- Rear cover of a robot's skull, under a 150 g wig. It comes off for service.
- Datum: table z = 0, neck axis x = y = 0, back +y; mm.
- The outer head surface is given: about 133 wide at the joint, reaching 94 back.
- Front half of the skull: meets it at y = 0; 2.9 x 9.5 screws go in from behind at x = ±54.5, z = 212 and x = ±59, z = 280.
- Cap above: meets it at z = 305; 2.9 mm screws from above at (±54, 22) and (0, 78).
- Nape skin below z = 198, 3 thick. Four anchors, seen from below at (±53.4, 12) and (±28, 47.4), with 5 mm shanks that end 5.6 under the surface, on magnets 5 x 2 that let go at 5 N.
- A flat bundle of wires, 14.4 wide, comes up the nape at the middle and sways as the head moves.
- 100 a year.

This is a light cover, loaded by a wig and at most 20 N of outward skin pull, so a 3 mm wall of printed PA12 is ample. Powder printing also gives the curved shape and its slanted sockets without a tool.

Above z = 198 the wall follows the outer head surface, as only hair covers it. Below, it steps in by the skin's thickness to a curtain about 2 mm thick that runs down to z = 186 and carries the four anchor sockets. The skin then ends flush against the step. The curtain is notched 28 mm wide at the middle, twice the wire bundle, so the wires can sway.

The joint screws sit far forward on a surface that curves away behind them. Each gets a 6.2 mm bore straight in from the back, ending in 3 mm of material under the head, so a long screwdriver reaches it. Three bosses at the top take the cap's screws.

The model, in CadQuery:

```python
"""Skull back."""

import math
import cadquery as cq

SKIN_T, SKULL_T = 3, 2.2
HEAD_ROWS = [(151, 12, 68, 12, 2.3), (152, 26, 80, 26, 2.25), (159, 36, 89, 36, 2.3), (172, 47, 87, 42, 2.45), (188, 55, 88, 52, 2.7), (205, 61, 89, 68, 2.85), (225, 65, 87, 84, 3),
             (248, 66, 85, 93, 2.85), (272, 67, 88, 95, 2.7), (296, 66, 87, 91, 2.45), (320, 59, 75, 78, 2.25), (341, 43, 54, 55, 2.15), (353, 24, 29, 29, 2.1), (355, 9, 11, 12, 2)]
BACK_FULLNESS = 2.2
SKULL_PITCH = [(150, 5), (280, 6), (356, 9)]  # height, distance between sections
BONE = [(2.8, 36, 226, 18, 21), (-2.4, 19, 256, 10, 10), (-0.8, 47, 256, 10, 9), (1, 31, 268, 18, 9), (1.2, 0, 164, 13, 8), (-1.6, 24, 190, 10, 11), (1, 32, 241, 12, 7)]
CURTAIN_Z, CURTAIN_NOTCH = 186, 14
BEARING_W = 7
MAGNET_T = 2
GLUE_GAP = 0.1
PILOT_29 = 2.3
CLEAR_29 = 3.3
BEARING_Z = 192
DISC_Z = BEARING_Z + BEARING_W
HOUSING_SPIGOT = 1
FLOOR_Z = DISC_Z - HOUSING_SPIGOT
BACK_T, BACK_SCREWS, CAP_Z, CAP_SCREWS = 3, [(54.5, 212), (59, 280)], 305, [(54, 22), (-54, 22), (0, 78)]
SHANK_L = 3.5
BUTTON_T = 0.6
BUTTON_COVER = 1.5
SOCKET_D, SOCKET_BORE, SOCKET_FLOOR = 7.6, 5.3, 1
MAGNET_DEPTH = BUTTON_COVER + BUTTON_T + SHANK_L
SOCKET_DEPTH = MAGNET_DEPTH + MAGNET_T + SOCKET_FLOOR
NAPE_ANCHORS = [(53.4, 12), (28, 47.4)]


def curve(knots, values, t):
    """A smooth curve through the values that never overshoots them."""
    k = min(max(sum(knot <= t for knot in knots) - 1, 0), len(knots) - 2)
    rate = lambda i: (values[i + 1] - values[i]) / (knots[i + 1] - knots[i])

    def slope(i):
        p, q = rate(max(i - 1, 0)), rate(min(i, len(knots) - 2))
        return 2 * p * q / (p + q) if p * q > 0 else 0

    h = knots[k + 1] - knots[k]
    s = min(max((t - knots[k]) / h, 0), 1)
    return (1 + 2 * s) * (1 - s) ** 2 * values[k] + s * (1 - s) ** 2 * h * slope(k) + s * s * (3 - 2 * s) * values[k + 1] + s * s * (s - 1) * h * slope(k + 1)


def lookup(rows, t):
    knots, *columns = zip(*rows)
    return [curve(knots, column, t) for column in columns]


def faired(rows, t):
    """The row at t (0 to 1) of the cubic B-spline that has these control rows."""
    rows = [[2 * a - b for a, b in zip(*rows[:2])], *rows, [2 * b - a for a, b in zip(*rows[-2:])]]
    k = min(int(t * (len(rows) - 3)), len(rows) - 4)
    s = t * (len(rows) - 3) - k
    share = ((1 - s) ** 3, 3 * s ** 3 - 6 * s * s + 4, -3 * s ** 3 + 3 * s * s + 3 * s + 1, s ** 3)
    return [sum(w * v for w, v in zip(share, column)) / 6 for column in zip(*rows[k:k + 4])]


def levels(rows, pitch):
    """Faired rows, as far apart along the outline as pitch asks at each height."""
    fine, run = [faired(rows, k / 600) for k in range(601)], [0]
    for a, b in zip(fine, fine[1:]):
        run.append(run[-1] + math.dist(a[:3], b[:3]) / lookup(pitch, a[0])[0])
    count = round(run[-1])
    return [faired(rows, curve(run, range(601), run[-1] * k / count) / 600) for k in range(count + 1)]


def where(test):
    """The value from 0 to 1 at which test stops being true."""
    low, high = 0.0, 1.0
    for _ in range(24):
        low, high = ((low + high) / 2, high) if test((low + high) / 2) else (low, (low + high) / 2)
    return low


def swell(u, v=0.0, power=2.0):
    return math.exp(-math.hypot(u, v) ** power)


def oval(angle, half, fore, back, n, n_back=None):
    """A point of a full oval; angle 0 is the front and 90 the left."""
    s, c = math.sin(math.radians(angle)), math.cos(math.radians(angle))
    n = n if c > 0 else n_back or n
    r = (abs(s) ** n + abs(c) ** n) ** (-1 / n)
    return half * r * s, -(fore if c > 0 else back) * r * c


def both_sides(side):
    """A ring from its left half, which runs from the front to the back."""
    return [(-x, y, z) for x, y, z in side[:0:-1]] + side[:-1]


def sunk(rings, depth):
    """The rings moved inward, square to their surface; the first and the last stay level."""
    rings = [[cq.Vector(p) for p in ring] for ring in rings]
    out = []
    for i, ring in enumerate(rings):
        below, above = rings[max(i - 1, 0)], rings[min(i + 1, len(rings) - 1)]
        ways = [(ring[(k + 1) % len(ring)] - ring[k - 1]).cross(above[k] - below[k]).normalized() for k in range(len(ring))]
        out.append([p - way * depth for p, way in zip(ring, ways)])
    for i in (0, -1):
        z = sum(p.z for p in out[i]) / len(out[i])
        out[i] = [cq.Vector(p.x, p.y, z) for p in out[i]]
    return out


def closed(ring):
    return cq.Wire.assembleEdges([cq.Edge.makeSpline(ring, periodic=True, parameters=list(range(len(ring) + 1)))])


def bone(x, z):
    return sum(high * swell((x - at_x) / wide, (z - at_z) / tall) for high, at_x, at_z, wide, tall in BONE)


def head_rings():
    count, even = 14, 0.75
    angles = [90 * (even * k / count + (1 - even) * (k / count) ** 3) for k in range(count + 1)] + [96, 104, 113, 123, 134, 145, 156, 168, 180]
    rings = []
    for z, half, fore, back, n in levels(HEAD_ROWS, SKULL_PITCH):
        side = []
        for angle in angles:
            x, y = oval(angle, half, fore, back, n, BACK_FULLNESS)
            ahead = min(max(-1.6 * y / fore, 0), 1) ** 2
            side.append((x, y - bone(x, z) * ahead, z))
        rings.append(both_sides(side))
    return rings


def head_form(depth):
    """The head without nose and lips, so deep under the skin's surface."""
    return cq.Workplane(obj=cq.Solid.makeLoft([closed(ring) for ring in sunk(head_rings(), depth)]))


def block(x0, x1, y0, y1, z0, z1):
    return cq.Workplane(origin=((x0 + x1) / 2, (y0 + y1) / 2, (z0 + z1) / 2)).box(x1 - x0, y1 - y0, z1 - z0)


def rod(a, b, d):
    """A round bar, boss or hole from a to b."""
    a, b = cq.Vector(a), cq.Vector(b)
    return cq.Solid.makeCylinder(d / 2, (b - a).Length, a, b - a)


def lug(a, b, d, outward):
    """A boss from a to b with a web that runs out into the wall."""
    a, b = cq.Vector(a), cq.Vector(b)
    return cq.Workplane(cq.Plane(a, outward, b - a)).center(10, 0).slot2D(20 + d, d).extrude((b - a).Length).val()


def under_head(x, y):
    """The point of the bare form that is seen from below at x, y."""
    def outside(t):
        _, half, fore, back, n = faired(HEAD_ROWS, t / 2)
        depth, n = (fore, n) if y < 0 else (back, BACK_FULLNESS)
        return abs(x / half) ** n + abs(y / depth) ** n > 1

    return cq.Vector(x, y, faired(HEAD_ROWS, where(outside) / 2)[0])


def anchor_place(surface, u, v, side=1):
    """The plane that touches the skin over an anchor, with z pointing inward."""
    at, way = surface(u, v), (surface(u + 1, v) - surface(u - 1, v)).cross(surface(u, v + 1) - surface(u, v - 1))
    way = way * math.copysign(1, -way.x * at.x - way.y * at.y)
    return cq.Plane((side * at.x, at.y, at.z), normal=(side * way.x, way.y, way.z))


def nape_anchors():
    return [anchor_place(under_head, u, v, side) for u, v in NAPE_ANCHORS for side in (1, -1)]


def plug(place, start, end, d):
    """A round bar or hole under the skin, between two depths."""
    return cq.Solid.makeCylinder(d / 2, end - start, place.origin + place.zDir * start, place.zDir)


def sockets(places):
    return cq.Compound.makeCompound([plug(place, SKIN_T + 1, SOCKET_DEPTH, SOCKET_D) for place in places])


def socket_bores(places):
    return cq.Compound.makeCompound([plug(place, 0, MAGNET_DEPTH + MAGNET_T, SOCKET_BORE) for place in places])


def cap_lugs(low, high):
    return [lug((x, y, low), (x, y, high), 9.4, (x, y if not x else 0, 0)) for x, y in CAP_SCREWS]


screws = [(side * x, z) for x, z in BACK_SCREWS for side in (1, -1)]
room = head_form(BACK_T)
for boss in [*cap_lugs(CAP_Z - 9, CAP_Z + 2), *(lug((x, -2, z), (x, 55, z), 9.4, (x, 0, 0)) for x, z in screws)]:
    room = room.cut(boss)

ledge = head_form(BACK_T / 2).intersect(block(-80, 80, 0, 110, FLOOR_Z, FLOOR_Z + SKULL_T))

curtain = (  # it carries the nape skin, and is notched for the wires
    head_form(SKIN_T + GLUE_GAP)
    .intersect(block(-80, 80, 0, 110, CURTAIN_Z, FLOOR_Z + 1))
    .union(ledge)
    .cut(head_form(SKIN_T + SKULL_T))
    .cut(block(-CURTAIN_NOTCH, CURTAIN_NOTCH, 0, 110, CURTAIN_Z, CAP_Z))
    .union(sockets(nape_anchors()))
    .cut(socket_bores(nape_anchors()))
)

back = (
    head_form(0)
    .intersect(block(-80, 80, 0, 110, FLOOR_Z, CAP_Z))
    .cut(room)
    .union(curtain)
)
for x, z in screws:
    back = back.cut(rod((x, 3, z), (x, 70, z), 6.2)).cut(rod((x, 0, z), (x, 3, z), CLEAR_29))
for x, y in CAP_SCREWS:
    back = back.cut(rod((x, y, CAP_Z - 8), (x, y, CAP_Z), PILOT_29))

result = back
```
